At the left rear of a mower's red shell is an open pocket for a theft tracker. It needs a lid that continues the shell's surface and does not invite opening: no fastener may show.

All positions are x from the centreline, y behind the drive axle, z from the ground. The pocket's corners at its floor, z 222, are (150, 112), (221, 112), (218, 139), (198, 171), (159, 190) and (106, 192), with radii of 4, 4, 20, 40, 40 and 4 mm. The walls lean outward 1.5°. The shell's surface would pass through z 241 at (196, 128), 239 at (138, 170), 237 at (222, 141) and 233 at (161, 194). The floor is 2.6 mm thick, with 4 mm holes at (143, 168) and (198, 128) for 3.5 × 13 tapping screws from below. Rain may enter, since the pocket drains. People lean on it with 100 N. Sun all year. 10,000 wanted yearly.

The lid has to match the shell in colour and gloss for years, so it is moulded in the same red ASA, in a polished tool. Its outer face is simply the shell's own surface carried on, 3 mm thick.

Screws from below mean that the lid needs something to screw into. Two bosses hang from it and stand on the pocket's floor. They are 7.5 mm wide at the tip and widen slightly upward so that they leave the mould. When someone leans on the lid between them, the load goes down through them, and the edge carries nothing. Their pilot holes end 1.9 mm under the outer face, so no screw tip can mark it.

On the two bosses alone, the lid would not stand a lean of 100 N at its edge. The front inner corner lies 40 mm to the side of the line through both bosses, so each boss would be bent with 2 N·m. On its section modulus of 41 mm³ that makes 49 MPa, about where ASA yields. The rear inner corner hangs 40 mm beyond the nearer boss, and the front outer corner and the middle of the rear edge 26 mm, which could bend that boss with up to 2.6 N·m. The middle of the inner edge is 21 mm away. So the lid has seven plain feet near its edge, as wide as the bosses and cored like them, at (157, 119), (190, 162), (156, 182), (115, 186), (135, 153), (204, 118) and (213, 128). They end 0.2 mm above the floor, so that the bosses still seat first, and they clear the pocket's 5 mm drains at (122, 182) and (212, 120). A tracker 48 mm across still fits between them. The last two stand on either side of the front drain. The front outer corner reaches 14 mm beyond them, farther than any other part of the edge, and the boss stands 11 mm behind them, so a lean there mostly pulls on that boss's screw, with about 130 N. It also bends the lid over these two feet with 1.4 N·m. The lid is 29 mm wide and 3 mm thick there, a section modulus of 44 mm³, so that makes 32 MPa, two thirds of yield.

The rim is upright and 0.3 mm inside the pocket's outline at the floor. With the lean of the walls that makes a gap of about 0.7 mm at the surface, enough for the scatter of both mouldings. The gate is on the front edge, inside that gap.

The model, in build123d:

```python
"""Left tail cover."""

import functools
import math
from itertools import accumulate
from build123d import *

def tan(degrees):
    return math.tan(math.radians(degrees))


WALL = 3.0
DRAFT = 1.5
BORE_DRAFT = 0.6
GAP = 0.5  # between the panels of the shell
BODY_LINES = [
    ((0, -551, 55), (0, -548, 101), (0, -543, 108), (0, -541, 125), (0, -537, 130)),
    ((50, -550, 55), (50, -547, 101), (50, -542, 108), (48, -540, 125), (47, -536, 130)),
    ((86, -546, 55), (85, -543, 102), (84, -538, 109), (82, -536, 126), (80, -532, 131)),
    ((119, -537, 55), (117, -534, 108), (115, -529, 114), (113, -527, 133), (110, -522, 138)),
    ((160, -518, 55), (158, -515, 120), (155, -510, 126), (152, -507, 147), (148, -501, 152)),
    ((197, -491, 55), (195, -489, 132), (191, -485, 138), (186, -482, 163), (182, -474, 169)),
    ((222, -465, 54), (219, -464, 139), (214, -461, 144), (210, -460, 175), (203, -453, 183)),
    ((235, -435, 52), (231, -434, 128), (227, -433, 133), (222, -431, 184), (214, -426, 196)),
    ((242, -388, 50), (240, -386, 98), (236, -385, 101), (229, -378, 194), (220, -374, 208)),
    ((246, -310, 49), (244, -310, 95), (240, -310, 98), (235, -305, 207), (226, -300, 221)),
    ((248, -225, 48), (246, -225, 94), (242, -225, 97), (237, -215, 220), (228, -215, 231)),
    ((249, -128, 47), (247, -133, 93), (243, -133, 96), (238, -122, 234), (228, -126, 241)),
    ((262, -95, 70), (260, -95, 172), (256, -95, 175), (241, -87, 252), (219, -90, 255)),
    ((262, -45, 84), (259, -45, 217), (255, -45, 220), (242, -45, 262), (214, -45, 264)),
    ((260, 0, 88), (256, 0, 229), (252, 0, 232), (243, 0, 266), (212, 0, 268)),
    ((258, 40, 88), (254, 40, 229), (250, 40, 232), (243, 40, 263), (213, 40, 265)),
    ((257, 75, 86), (249, 75, 220), (248, 75, 224), (242, 75, 252), (217, 75, 254)),
    ((254, 100, 85), (243, 100, 217), (244, 100, 221), (241, 100, 238), (225, 100, 240)),
    ((240, 148, 85), (228, 144, 214), (232, 146, 217), (230, 145, 234), (222, 141, 237)),
    ((213, 184, 88), (206, 178, 211), (209, 181, 214), (208, 180, 231), (202, 174, 236)),
    ((166, 203, 92), (164, 199, 208), (165, 203, 211), (165, 202, 228), (161, 194, 233)),
    ((90, 209, 95), (90, 205, 202), (90, 209, 205), (90, 208, 222), (88, 200, 226)),
    ((0, 209, 95), (0, 205, 199), (0, 209, 202), (0, 208, 219), (0, 200, 223)),
]
ROOF_LINES = [
    ((0, -534, 133), (0, -531, 136), 15, (0, -407, 269), (0, -352, 288)),
    ((46, -533, 133), (45, -530, 136), 15, (33, -406, 269), (24, -351, 288)),
    ((78, -529, 134), (76, -526, 137), 14, (57, -403, 271), (42, -347, 289)),
    ((106, -518, 141), (103, -514, 143), 12, (76, -396, 273), (55, -342, 290)),
    ((143, -493, 155), (138, -486, 157), 10, (96, -381, 274), (68, -333, 292)),
    ((176, -463, 173), (169, -452, 176), 7, (114, -359, 276), (80, -317, 294)),
    ((194, -445, 185), (184, -436, 186), 5, (123, -344, 278), (86, -304, 295)),
    ((204, -418, 196), (193, -410, 194), 3, (131, -325, 280), (91, -288, 297)),
    ((207, -370, 204), (196, -368, 199), 2, (136, -300, 282), (94, -268, 299)),
    ((210, -296, 215), (195, -292, 210), 2, (139, -245, 285), (97, -225, 302)),
    ((210, -213, 226), (194, -211, 222), 2, (141, -185, 288), (99, -180, 306)),
    ((208, -126, 236), (193, -126, 233), 2, (142, -125, 291), (101, -130, 310)),
    ((203, -90, 240), (192, -88, 237), 2, (142, -97, 292), (102, -107, 312)),
    ((200, -45, 245), (191, -45, 242), 2, (142, -60, 294), (103, -79, 314)),
    ((198, 0, 246), (188, 0, 244), 2, (141, -22, 296), (103, -54, 316)),
    ((198, 40, 245), (180, 37, 244), 2, (137, 9, 297), (100, -35, 317)),
    ((202, 73, 242), (164, 66, 244), 2, (126, 31, 298), (92, -24, 319)),
    ((208, 98, 241), (146, 83, 244), 2, (112, 43, 298), (82, -19, 320)),
    ((196, 128, 241), (121, 95, 243), 2, (93, 51, 299), (69, -16, 321)),
    ((175, 154, 241), (95, 103, 243), 2, (72, 55, 299), (54, -15, 321)),
    ((138, 170, 239), (66, 107, 242), 2, (50, 57, 299), (38, -14, 321)),
    ((75, 172, 234), (34, 109, 242), 2, (26, 58, 299), (20, -14, 321)),
    ((0, 172, 231), (0, 109, 242), 2, (0, 58, 299), (0, -14, 321)),
]
SPANS = (0, 8, 11, 17, 22)  # stations between which the lines run smooth: nose, bumper's end, both ends of the wheel arch, tail
SKIRT_KINKS, ARCH_KINKS = (8, 11, 17), (11, 17)
FLANGES = {"skirt": 14, "body": 18, "surround": 18}  # ledges on which the next panel stands
CREASE_ROUND = 1.2
ROOF_BEVEL = (5, 6)
ROOF_CROWN = [2] * 13 + [2.5, 3, 4] + [5] * 7
TAIL_COVER = [(150, 112, 4), (221, 112, 4), (218, 139, 20), (198, 171, 40), (159, 190, 40), (106, 192, 4)]
TAIL_FLOOR = 222  # a tracker pocket under each tail cover
TAIL_SCREWS = [(143, 168), (198, 128)]
TAIL_FEET, FOOT_PLAY = [(157, 119), (190, 162), (156, 182), (115, 186), (135, 153), (204, 118), (213, 128)], 0.2  # they carry a lean on the cover's edge; their play over the floor lets the bosses seat first
TAPPING = {2.2: (4.2, 1.8, 1.75, 5.0, 2.6), 2.9: (5.5, 2.4, 2.3, 6.2, 3.3), 3.5: (6.6, 2.9, 2.7, 7.5, 4.0), 4.2: (8.0, 3.5, 3.3, 8.8, 4.7)}


def outline(corners, z=0, grow=0):
    """A closed wire through corners (x, y) or (x, y, radius), counter-clockwise, moved outward by grow; z is a height, or a slope's height at y."""
    flat, runs, high = [Vector(c[0], c[1]) for c in corners], [], lambda p: Vector(p.X, p.Y, z(p.Y) if callable(z) else z)
    for k, here in enumerate(flat):
        come, go = (here - flat[k - 1]).normalized(), (flat[(k + 1) % len(flat)] - here).normalized()
        turn = math.atan2(come.cross(go).Z, come.dot(go))
        out = Vector(come.Y + go.Y, -come.X - go.X).normalized()
        tip = here + out * (grow / math.cos(turn / 2))
        r = max(corners[k][2] + math.copysign(1, turn) * grow, 0.3) if len(corners[k]) > 2 and corners[k][2] else 0
        leg = r * abs(math.tan(turn / 2))
        runs.append((tip - come * leg, tip - out * math.copysign(r / math.cos(turn / 2) - r, turn), tip + go * leg) if r else (tip,))
    edges, runs = [], [[high(p) for p in run] for run in runs]
    for run, after in zip(runs, runs[1:] + runs[:1]):
        edges += [Edge.make_three_point_arc(*run)] if len(run) > 1 else []
        edges.append(Edge.make_line(run[-1], after[0]))
    return Wire(edges)


def stack(corners, *levels):
    """A ruled body through the outline at each (z, grow)."""
    return Solid.make_loft([outline(corners, z, grow) for z, grow in levels], True)


def block(corners, z0, z1, draft=DRAFT, grow=0):
    """A prism that has its outline at z0 and narrows toward z1."""
    if not draft:
        return Solid.extrude(Face(outline(corners, z0, grow)), (0, 0, z1 - z0))
    return stack(corners, (z0, grow), (z1, grow - abs(z1 - z0) * tan(draft)))


def post(at, d, z0, z1, draft=0):
    """A round boss or hole of diameter d at z0 that narrows toward z1; a negative draft widens it."""
    base, length = Plane((at[0], at[1], z0), x_dir=(1, 0, 0), z_dir=(0, 0, z1 - z0)), abs(z1 - z0)
    return Solid.make_cone(d / 2, d / 2 - length * tan(draft), length, base) if draft else Solid.make_cylinder(d / 2, length, base)


def turned(profile, at=(0, 0)):
    """A body of revolution about z from (radius, z) or (radius, z, corner radius)."""
    return Pos(*at) * Solid.revolve(Face(Plane.XZ * outline(profile)), 360, Axis.Z)


def join(*bodies):
    """Adds the bodies to the piece that is being built."""
    add(list(bodies), clean=False)


def take(*bodies):
    """Cuts the bodies out of the piece that is being built."""
    add(list(bodies), clean=False, mode=Mode.SUBTRACT)


HEM, SHOULDER, EDGE, CREASE, CREST = ([Vector(row[k]) for row in BODY_LINES] for k in range(5))
ARCH_BASE, FOOT, EAVE, ROOF_EDGE = ([Vector(row[k]) for row in ROOF_LINES] for k in (0, 1, 3, 4))
STEPS = [0, *accumulate(((a - b).length + (c - d).length) / 2 for a, b, c, d in zip(CREASE, CREASE[1:], FOOT, FOOT[1:]))]
UP = Vector(0, 0, 1)


def heading(line, k, side=0):
    """The line's rate at station k: from both neighbours, or from the one on that side."""
    rate = lambda i: (line[i + 1] - line[i]) / (STEPS[i + 1] - STEPS[i])
    if k in (0, len(line) - 1):
        return Vector(rate(min(k, len(line) - 2)).X, 0, 0)
    if side:
        return rate(k if side > 0 else k - 1)
    before, after = STEPS[k] - STEPS[k - 1], STEPS[k + 1] - STEPS[k]
    return (rate(k - 1) * after + rate(k) * before) / (before + after)


def inward(line, k):
    way = heading(line, k)
    return Vector(-way.Y, way.X).normalized()


def moved_in(line, by, rise=0):
    return [p + inward(line, k) * by + UP * rise for k, p in enumerate(line)]


def loop(line, kinks=()):
    """The closed wire of a character line, round both sides, with corners at those stations."""
    spans, flip = list(zip(SPANS, SPANS[1:])), lambda p, s=1: Vector(-s * p.X, s * p.Y, s * p.Z)
    ends = [[heading(line, a, a in kinks), heading(line, b, -(b in kinks))] for a, b in spans]
    left = [Edge.make_spline(line[a:b + 1], ways, parameters=STEPS[a:b + 1], scale=False) for (a, b), ways in zip(spans, ends)]
    right = [Edge.make_spline([flip(p) for p in line[a:b + 1]][::-1], [flip(w, -1) for w in ways[::-1]], parameters=[STEPS[-1] - s for s in STEPS[a:b + 1]][::-1], scale=False) for (a, b), ways in zip(spans, ends)]
    return Wire(left + right[::-1])


@functools.cache
def panel_lines(name):
    """A panel's lines from its lower rim to its inner edge, the corners of each, and the first of three that form one crowned face."""
    if name == "skirt":
        top = [e if e.Y < 0 else Vector(s.X, s.Y, e.Z) + inward(SHOULDER, k) * 3 for k, (e, s) in enumerate(zip(EDGE, SHOULDER))]
        return [HEM, SHOULDER, top, moved_in(top, FLANGES[name])], [ARCH_KINKS] + [SKIRT_KINKS] * 3, None
    if name == "body":
        return [moved_in(EDGE, 0, GAP), CREASE, CREST, ARCH_BASE, FOOT, moved_in(FOOT, FLANGES[name])], [SKIRT_KINKS] + [ARCH_KINKS] * 3 + [()] * 2, None
    if name == "surround":
        middle = [(a + b) / 2 - inward(FOOT, k) * ROOF_LINES[k][2] for k, (a, b) in enumerate(zip(FOOT, EAVE))]
        return [moved_in(FOOT, 0, GAP), middle, EAVE, moved_in(EAVE, FLANGES[name])], [()] * 4, 0
    bevel = moved_in(EAVE, *ROOF_BEVEL)
    return [moved_in(EAVE, 0, GAP), bevel, [(a + b) / 2 + UP * crown for a, b, crown in zip(bevel, ROOF_EDGE, ROOF_CROWN)], ROOF_EDGE], [()] * 4, 1


def lines_at(name, depth):
    """The panel's lines at that depth under its outer face."""
    lines, out = panel_lines(name)[0], []
    for j, line in enumerate(lines):
        row = []
        for k, p in enumerate(line):
            normals = [heading(line, k).cross(lines[i + 1][k] - lines[i][k]).normalized() for i in (j - 1, j) if 0 <= i < len(lines) - 1]
            if len(normals) == 2:
                row.append(p - (normals[0] + normals[1]) * (depth / (1 + normals[0].dot(normals[1]))))
            else:
                way = inward(line, k) if j == 0 else -UP
                row.append(p - way * (depth / way.dot(normals[0])))
        out.append(row)
    return out


def round_in(before, crease, after):
    """The three lines of the round that takes a crease's place."""
    a, b = ([p + (q - p).normalized() * min(CREASE_ROUND, (q - p).length / 3) for p, q in zip(crease, line)] for line in (before, after))
    return a, [p / 2 + (q + r) / 4 for p, q, r in zip(crease, a, b)], b


def sheet(name, lines, creases=()):
    """The faces between a panel's lines, with a round in those creases, and its wires."""
    _, kinks, crowned = panel_lines(name)
    rows = [[loop(line, kinks[j]) for line in (round_in(*lines[j - 1:j + 2]) if j in creases else [lines[j]])] for j in range(len(lines))]
    faces, j = [face for j in creases for face in Shell.make_loft(rows[j], False).faces()], 0
    while j < len(rows) - 1:
        span = 2 if j == crowned else 1
        faces += Shell.make_loft([rows[j][-1], *(row[0] for row in rows[j + 1:j + span + 1])], span == 1).faces()
        j += span
    return faces, [row[0] for row in rows]


def between(*wires):
    return [f for pair in zip(wires, wires[1:]) for f in Shell.make_loft(pair, True).faces()]


def closed(faces):
    """The solid within those faces: the first that isn't inside out, of both senses and both orders of the faces."""
    shells = (side for order in (faces, faces[::-1]) for shell in [Shell(order)] for side in (shell, -shell))
    return next(solid for solid in map(Solid, shells) if solid.volume > 0)


@functools.cache
def panel(name, creases=()):
    """The plain wall of a shell panel, all round, with those creases rounded on its back."""
    (outer, a), (inner, b) = sheet(name, lines_at(name, 0)), sheet(name, lines_at(name, WALL), creases)
    return closed(outer + inner + between(a[0], b[0]) + between(a[-1], b[-1]))


def filled(name, lines, apron):
    """The solid under a panel's lines: closed over the middle, and by the wires of apron from its rim down to a level floor."""
    faces, wires = sheet(name, lines)
    ledge = [p + (Vector(0, -150, p.Z) - p).normalized() * 30 for p in lines[-1]]
    middle = loop([Vector(p.X / 3, p.Y / 3 - 100, ledge[len(ledge) // 2].Z) for p in ledge])
    return closed(faces + between(wires[0], *apron) + between(wires[-1], loop(ledge, panel_lines(name)[1][-1]), middle) + [Face(apron[-1]), Face(middle)])


@functools.cache
def under(name, depth):
    """All that lies under a panel, up to that depth below its outer face."""
    lines = lines_at(name, depth)
    return filled(name, lines, [loop([Vector(p.X, p.Y, 0) for p in lines[0]], panel_lines(name)[1][0])])


def add_bosses(name, screwed, socketed=()):
    """Cored bosses that hang from a panel: for screws at (x, y, z), and with a plain seat of a diameter and depth at (x, y, z, d, depth)."""
    _, _, pilot, boss, _ = TAPPING[3.5]
    outside = [post(p, boss, p[2], p[2] + 75, -1) for p in screwed] + [post(p, p[3] + 4.5, p[2], p[2] + 75, -1) for p in socketed]
    inside = [post(p, pilot, p[2] - 0.1, p[2] + 75, BORE_DRAFT) for p in screwed] + [Pos(*p[:3]) * turned(socket(*p[3:], 75)) for p in socketed]
    join(*(Compound(outside) & under(name, 1.0)).solids())
    take(*(Compound(inside) & under(name, 1.9)).solids())


def socket(d, depth, length):
    """The section of a plain seat that opens downward at z = 0, with a lead-in and a core hole behind it."""
    return [(0, -0.1), (d / 2 + 0.4, -0.1), (d / 2, 0.3), (d / 2, depth), (d / 2 - 0.3, depth), (d / 2 - 0.3 - (length - depth) * tan(BORE_DRAFT), length), (0, length)]


@functools.cache
def make_left_tail_cover():
    with BuildPart() as cover:
        join(panel("body") & block(TAIL_COVER, TAIL_FLOOR, 275, 0, -0.3))
        add_bosses("body", [(*p, TAIL_FLOOR) for p in TAIL_SCREWS] + [(*p, TAIL_FLOOR + FOOT_PLAY) for p in TAIL_FEET])
    return cover.part


result = make_left_tail_cover()
```
